A truck finds its way with a lidar whose beam must lie level, though the welded mast under it never is quite. We need the carrier between the lidar and its adjusting screws. Origin: the lidar's axis; x runs across the truck.

- Lidar: foot 100 × 88, 0.83 kg, four M4 threads 9 deep at (±35, ±30), reached from below.
- Adjusting screws: M5, hexagon heads 8 across flats, at (±62, ±12). They stand in the floor of a cage, 15 below the carrier, and a nut on each clamps the carrier against the head.
- Cage posts, 14.3 across, stand at (±106, ±41).
- The carrier must not bend as the screws are tightened against each other.
- Travel vibration, dry air.
- 300 a year.

Four screws on one plate can fight each other, so the plate must be stiffer than its job of carrying 0.83 kg suggests. I take 9.53 mm 6061-T6, laser cut flat and powder coated. The holes are drilled, as the smaller ones are less than half as wide as the plate is thick.

Thickness alone does not keep it flat. A screw that stands an eighth of a turn, or 0.1 mm, out of plane with the other three needs about 1 kN at most to twist the plate, and an M5 screw pulls that at about 1 N m. So the lidar is levelled on three screws, with the fourth backed off and its nut loose. The fourth is then turned down until its head just touches the plate, and only then is its nut tightened.

It is 144 × 96. That covers the lidar's foot and leaves 10 mm outside the adjusting screws' centres. The screw heads stand beside the lidar, about 7 clear of it, where a spanner reaches them. The posts are about 32 away. The four corners are cut off at a slant.

M4 screws 16 long come up through 4.5 holes and reach 6.5 into the lidar, short of the threads' end. The M5 holes are 5.5, so the plate can tilt without jamming.

The given screw spacing makes one direction coarse: a turn of 0.8 mm tilts the lidar by 0.4° across the truck, but by 1.9° along it. That adjustment needs small fractions of a turn.

The part in build123d (millimetres):

```python
"""Levelling plate."""

from build123d import *

PLATE_10 = 9.53
CLEAR = {3: 3.4, 4: 4.5, 5: 5.5, 6: 6.6, 8: 9, 10: 11, 12: 13.5}  # ISO 273 medium
LEVEL_SCREWS = [(x, y) for x in (-62, 62) for y in (-12, 12)]
LIDAR_SCREWS = [(-35, -30), (35, 30), (-35, 30), (35, -30)]


def outline(points):
    """A closed sketch; a point's third number is its corner radius."""
    if sum(a[0] * b[1] - b[0] * a[1] for a, b in zip(points, points[1:] + points[:1])) < 0:
        points = points[::-1]
    with BuildSketch() as shape:
        Polygon(*[p[:2] for p in points], align=None)
        for x, y, radius in (p for p in points if len(p) == 3 and p[2]):
            fillet(shape.vertices().sort_by_distance((x, y, 0))[0], radius)
    return shape.sketch


def both(half):
    """A line from its right half, which runs outward from the middle."""
    return [(-p[0], *p[1:]) for p in half[::-1] if p[0]] + list(half)


def holes(diameter, points):
    with Locations(*points):
        Hole(diameter / 2)


with BuildPart() as plate:
    extrude(outline(both([(52, -48, 6), (72, -22, 6), (72, 22, 6), (52, 48, 6)])), PLATE_10)
    holes(CLEAR[5], LEVEL_SCREWS)
    holes(CLEAR[4], LIDAR_SCREWS)

result = plate.part
```
